Needed: 300 a year of a support that leads up to six liquid lines down the front of an analyser's wet bay.

- Datum: the bay wall's front face, midway between two 4.5 holes that lie 37 apart on a horizontal line. The wall is 1.5 steel sheet; screws come from behind.
- Lines: up to six plastic tubes, 1.6 outside, running vertically side by side at 3 pitch, centred on the datum, 33.5 in front of the wall. They must not be pinched.
- Closure: a flat bar, 48 x 10 x 3, lies across the front and is held by two M4 x 12 thumbscrews, also 37 apart. Users take it off by hand to change a line.
- Load: the pull of a hand on the tubes.
- Environment: salt buffer, ninhydrin reagent, frequent wiping.

The tubes run far out from the wall, so the support is a solid post the full width of the bar: 48 x 10 x 36, milled from acetal. Acetal doesn't rust under dripping buffer, takes threads and is smooth against soft tube.

A channel 19 wide and 5 deep crosses the front face. The six tubes span 16.6 and lie in mid-depth, so the bar closes the channel without squeezing them.

M4 threads enter from both ends on the same two axes. The front ones are 12 deep for the 9 mm of thumbscrew that passes the bar; the rear ones are 10 deep. Between their drill points 10.5 mm stays solid, so neither screw can meet the other. At 10 high, 3 mm of wall remains above and below each thread. All features face front or back, which means two set-ups.

The model, in CadQuery:

```python
"""Clamp block. Its back lies on the wall at z = 0; z points to the front, and y up."""

import cadquery as cq

PITCH = {4: 0.7}


def floor_of(d, depth):
    """How deep the core hole of a blind thread goes."""
    return depth + 2.5 * PITCH[d]


CLAMP_SIZE = (48, 10, 36)
CLAMP_GAP = (19, 5)
CLAMP_SCREWS = [(-18.5, 0), (18.5, 0)]


def tap(part, side, places, d, depth):
    """Blind threads, with the drill's run-out below them."""
    return (
        part.faces(side)
        .workplane(origin=(0, 0, 0))
        .pushPoints(places)
        .hole(d, depth)
        .pushPoints(places)
        .hole(round(d - PITCH[d], 1), floor_of(d, depth))
    )


w, h, t = CLAMP_SIZE
gap = (
    cq.Workplane("XY", origin=(0, 0, t - CLAMP_GAP[1]))
    .rect(CLAMP_GAP[0], h)
    .extrude(CLAMP_GAP[1])
)
part = cq.Workplane("XY").rect(w, h).extrude(t).cut(gap)
part = tap(part, ">Z", CLAMP_SCREWS, 4, 12)
part = tap(part, "<Z", CLAMP_SCREWS, 4, 10)

result = part
```
